We need a piece to join a gear motor's shaft to a plastic wheel hub, 4,000 a year. All distances run from the motor's face.

The shaft is 6 mm across, 5.5 mm over its flat, and ends at 21 mm; the flat covers the last 12 mm. The motor's boss ends at 6 mm. The hub has a hexagon socket, 12.15 mm across flats, open at 24.5 mm and with its floor at 32 mm. An M4 x 12 screw comes through that floor from the far side and reaches 6.2 mm into your part to hold the wheel on.

It must carry 0.75 N m in either direction when the wheel jams, and a wheel load of 22 N at 34.5 mm, with 12 N along the shaft at the floor, 40 mm below it. The wheel comes off for service, the coupling rarely. There is free access from the side until the wheel is fitted. Dry rooms.

I turn it from 12 mm hexagon brass bar, C360, and nickel plate it. The bar's own flats make the drive, so nothing has to be milled.

It is 22 mm long and fills the space from 10 mm to the socket's floor, clear of the motor's boss. The last 8 mm stay hexagonal; at 0.75 N m each corner pushes square on a flat of the socket, 3.3 mm from the flat's middle, with 750 / (6 x 3.3) = 38 N. The rest is turned to 11.8 mm, where 22 x 13.5 + 12 x 40 = 780 N mm at the shaft's end gives about 5 MPa.

The bore is reamed 11.5 mm deep and takes 11 mm of shaft. Two M3 set screws, 4 mm from the open end, stand 90 degrees apart. One sits on the flat and carries the torque, and both press the shaft against the bore's wall, which takes up the play. The M4 thread enters from the hexagon's end. A bevel there helps the wheel on.

The part in CadQuery (millimetres):

```python
"""Coupling. z = 0 is its open end, 10 mm from the motor's face; z points to the wheel."""

import math

import cadquery as cq

SHAFT_D = 6
COUPLING_D = 11.8
COUPLING_CHAMFER = 0.4
SET_SCREW_D = 3
SET_SCREW_Z = 4
SET_SCREW_ANGLES = (0, -90)  # one on the shaft's flat; both press the shaft into the bore's wall
COUPLING_L, HEX_AF, HEX_L, COUPLING_BORE_L, BORE_DRILL, BORE_RUNOUT = 22, 12, 8, 11.5, 5.8, 0.6

coupling = (
    cq.Workplane("XY")
    .circle(COUPLING_D / 2)
    .extrude(COUPLING_L - HEX_L)
    .faces("<Z")
    .edges()
    .chamfer(COUPLING_CHAMFER)
)
hexagon = (
    cq.Workplane("XY", origin=(0, 0, COUPLING_L - HEX_L))
    .polygon(6, HEX_AF / math.cos(math.pi / 6))
    .extrude(HEX_L)
)

# lead-in on the hexagon's corners
lead_in = (
    cq.Workplane("XZ")
    .polyline([
        (0, 0),
        (HEX_AF / 2 - COUPLING_CHAMFER + COUPLING_L, 0),
        (HEX_AF / 2 - COUPLING_CHAMFER, COUPLING_L),
        (0, COUPLING_L),
    ])
    .close()
    .revolve(360, (0, 0), (0, 1))
)
coupling = coupling.union(hexagon).intersect(lead_in)

# reamed for a 6 mm shaft
bore = (
    cq.Workplane("XZ")
    .polyline([
        (0, 0),
        (SHAFT_D / 2 + COUPLING_CHAMFER, 0),
        (SHAFT_D / 2, COUPLING_CHAMFER),
        (SHAFT_D / 2, COUPLING_BORE_L),
        (BORE_DRILL / 2, COUPLING_BORE_L),
        (BORE_DRILL / 2, COUPLING_BORE_L + BORE_RUNOUT),
        (0, COUPLING_BORE_L + BORE_RUNOUT + 0.3 * BORE_DRILL),
    ])
    .close()
    .revolve(360, (0, 0), (0, 1))
)
coupling = coupling.cut(bore)
coupling = coupling.faces(">Z").workplane(origin=(0, 0, COUPLING_L)).hole(4)  # M4, wheel screw

set_screw = (
    cq.Workplane("YZ", origin=(0, 0, SET_SCREW_Z))
    .circle(SET_SCREW_D / 2)
    .extrude(COUPLING_D / 2)
)
for angle in SET_SCREW_ANGLES:
    coupling = coupling.cut(set_screw.rotate((0, 0, 0), (0, 0, 1), angle))  # M3

result = coupling
```
